A powered elbow prosthesis hangs from two stainless straps on the wearer's socket, one at each end of the elbow shaft, and this piece ties a strap to the shaft and sets its distance. Measured outward from the face of an 8 x 16 mm ball bearing, whose inner ring is 10.6 mm across, the strap's inner face lies at 14.5 mm; its eye is 20 mm across. The shaft there is a hexagon of 6.98 mm across flats, and a screw in its end presses strap and piece toward the bearing. On one side a gear turns between 1.7 and 5.7 mm from the bearing's face, and its teeth come within 6.95 mm of the shaft's axis. Each end passes up to 6 N m, close to sweaty skin. We need 1,200 a year, all alike.

The piece passes torque, takes the clamping force and has to get past a gear. I turn it from 304, which withstands sweat and welds to the stainless strap. A 7 mm hexagon is broached right through, so the torque goes over flats and not through the clamping screw.

The inner end is a nose of 10.5 mm diameter. It presses only on the bearing's inner ring and clears the gear's teeth by 1.7 mm. It is 6.5 mm long, so the step to full diameter comes 0.8 mm beyond the gear. The wall over the hexagon's corners is still 1.2 mm there.

The remaining 8 mm is 14 mm across. That gives the strap a broad seat and leaves a 3 mm ledge of its eye all round for the weld. The overall length is the 14.5 mm from bearing to strap.

The part in build123d (millimetres):

```python
"""Strap boss."""

from build123d import *

HUB_FACE = 36.5
HUB_WALL = 2
STRAP_T = 2
STRAP_IN = HUB_FACE - HUB_WALL - STRAP_T
CHEEK_IN = 13
MAIN_BEARING = (8, 16, 5, 10.6)
BEARING_OUT = CHEEK_IN + MAIN_BEARING[2]
SHAFT_HEX = 7
BOSS_D, BOSS_NOSE, BOSS_NOSE_L = 14, 10.5, 6.5
LEAD_IN = 0.3


def stepped(steps, bore=0, start=0):
    """Half section (r, z) of a turned piece: steps of (diameter, length, edge break) upward from start, and a bore with lead-ins."""
    points, z = [], start
    for k, (d, length, *edge) in enumerate(steps):
        c = edge[0] if edge else LEAD_IN
        low, high = c and (k == 0 or steps[k - 1][0] < d - 2 * c), c and (k == len(steps) - 1 or steps[k + 1][0] < d - 2 * c)
        points += [(d / 2 - c, z), (d / 2, z + c)] if low else [(d / 2, z)]
        z += length
        points += [(d / 2, z - c), (d / 2 - c, z)] if high else [(d / 2, z)]
    c = 0.2 if bore else 0
    inside = [(bore / 2 + c, z), (bore / 2, z - c), (bore / 2, start + c), (bore / 2 + c, start)] if bore else [(0, z), (0, start)]
    return points + inside


def section(points):
    with BuildSketch(Plane.XZ) as half:
        Polygon(*points, align=None)
    return half.sketch


BOSS_L = STRAP_IN - BEARING_OUT
BOSS_BLANK = stepped([(BOSS_NOSE, BOSS_NOSE_L), (BOSS_D, BOSS_L - BOSS_NOSE_L)], SHAFT_HEX)

with BuildPart() as boss:
    revolve(section(BOSS_BLANK), Axis.Z)
    with BuildSketch():
        RegularPolygon(SHAFT_HEX / 2, 6, major_radius=False)
    extrude(amount=BOSS_L, mode=Mode.SUBTRACT)

result = boss.part
```
